This is the last part of a torpedo-shaped underwater vehicle: it fairs off the 38 mm hub behind the propeller and shuts in a set of loose trim rings, 34 mm across, that lie in a pocket open at the hub's aft face. On the axis that face has a recess 12.3 mm in diameter and 1 mm deep, with a 2 mm floor and a 4.5 mm hole that is reached only from ahead, and the new part may stand up to 25 mm behind the face. It lives in seawater, gets knocked on decks, comes off whenever the trim changes, and is needed 60 times a year.

The water should leave the tail smoothly, so no screw head may show outside. The hub can be reached from ahead, so the cap has a blind M4 thread on its axis and one screw pulls it on.

I turn it from acetal rod, which does not corrode and shrugs off knocks. The skin is one 44 mm arc from the hub's 38 mm down to a blunt tip of 3 mm radius, 22 mm behind the face; a sharp point would chip.

A 12 mm pilot, 1 mm long, centres it in the recess. The flat base round it covers the whole pocket and keeps the rings in. The thread is 10 mm deep from the pilot's face. An M4 x 10 screw loses 2 mm in the hub's floor and has 8 mm in the plastic, twice its diameter, which suits a thread that is opened often.

The model, in CadQuery:

```python
"""Tail cap."""

import cadquery as cq

LENGTH = 1230
NOSE_L = 480
FLANGE_L = 5
TUBE_L = 510
CONE_L = 140
COLLAR_L = 26
MOUNT_T = 4
GUARD_L = 43
TUBE_X = NOSE_L + FLANGE_L
CONE_X = TUBE_X + TUBE_L
NECK_X = CONE_X + CONE_L
MOUNT_X = NECK_X + COLLAR_L
GUARD_X = MOUNT_X + MOUNT_T
CAP_X = GUARD_X + GUARD_L
PITCH = {2.5: 0.45, 3: 0.5, 4: 0.7, 5: 0.8, 6: 1, 10: 1.5}  # ISO metric
CAP_L, CAP_R, CAP_ARC, CAP_TIP, CAP_PILOT_R, CAP_PILOT_L, CAP_TAP = LENGTH - CAP_X, 19, 44, 3, 6, 1, 10


def drill_depth(d, depth):
    return depth + 2.5 * PITCH[d]


result = (
    cq.Workplane("ZX")
    .moveTo(CAP_L, 0)
    .radiusArc((CAP_L - 0.9, 2.1), -CAP_TIP)
    .radiusArc((0, CAP_R), -CAP_ARC)
    .lineTo(0, CAP_PILOT_R)
    .lineTo(0.3 - CAP_PILOT_L, CAP_PILOT_R)
    .lineTo(-CAP_PILOT_L, CAP_PILOT_R - 0.3)
    .lineTo(-CAP_PILOT_L, 0)
    .close()
    .revolve(360, (0, 0), (1, 0))
    .faces("<Z")
    .workplane(origin=(0, 0, 0))
    .cboreHole(4 - PITCH[4], 4, CAP_TAP, drill_depth(4, CAP_TAP))
)
```
